An overhead control box with the navigation sensor stands on two uprights, one on each side of a warehouse truck. Design the upright; 400 a year.

Datum: the centre of the lower cable opening, on the plane where your part meets its plates. z is up.

- The lower plate reaches 75 mm above and below the datum. It is 164 mm long fore and aft and lies off-centre.
- The upper plate is centred at z = 1,020. It reaches 130 mm above and below that, and is 56 mm long fore and aft.
- Both plates have an upright opening, 30 x 90 mm with round ends, for cables that run up inside you.
- The bundle is 20 mm thick and comes with its plugs on.
- The box's roof is at z = 1,160. Stay within 50 mm of the plates' plane, so that the post doesn't catch on racks.
- Each upright takes 320 N fore and aft at z = 1,020 when the truck runs into something. The sensor mustn't sway by more than a few millimetres.

The upright is both a column and a cable duct, and rectangular steel tube is both at once. I saw 70 x 40 x 3 mm tube in S235 to 1,219 mm and mill the two cable slots.

The 70 mm side lies fore and aft, the way the load acts. Its section modulus is about 10,700 mm³, so 320 N at 1,020 mm gives 31 MPa. The top moves 320 x 1,020³ / (3 x 206,000 x 373,000) = 1.5 mm. Stiffness for the sensor matters more here than strength. The 40 mm side keeps the post within the 50 mm allowed.

The tube runs from 62 mm below the datum to 1,157 mm above it. It backs the whole upper plate and ends 3 mm under the roof, which leaves room for an end plug.

Both slots match the plates' 30 x 90 mm openings and go through the inner wall only. They lie near the neutral axis for fore-and-aft bending, so they cost little strength. The open ends let the loom be drawn in on the bench.

CAD program (CadQuery, mm):

```python
"""Post. Origin at the lower end, on the face toward the truck."""

import cadquery as cq

POST_W = 70
POST_D = 40
POST_Z = 385
FOOT_Z = 447
SLOT_W, SLOT_L = 30, 90
BOX_Z = 1327
BOX_TOP = 1607
BOX_MID = (BOX_Z + BOX_TOP) / 2

POST_L = BOX_TOP - 3 - POST_Z

bore = (
    cq.Workplane("XY", origin=(0, POST_D / 2, 0))
    .rect(POST_W - 2 * 3, POST_D - 2 * 3)
    .extrude(POST_L)
    .edges("|Z")
    .fillet(3)
)

slots = (
    cq.Workplane("XZ")
    .pushPoints([(0, z - POST_Z) for z in (FOOT_Z, BOX_MID)])
    .slot2D(SLOT_L, SLOT_W, 90)
    .extrude(-3)
)

post = (
    cq.Workplane("XY", origin=(0, POST_D / 2, 0))
    .rect(POST_W, POST_D)
    .extrude(POST_L)
    .edges("|Z")
    .fillet(6)
    .cut(bore)
    .cut(slots)
)

result = post
```
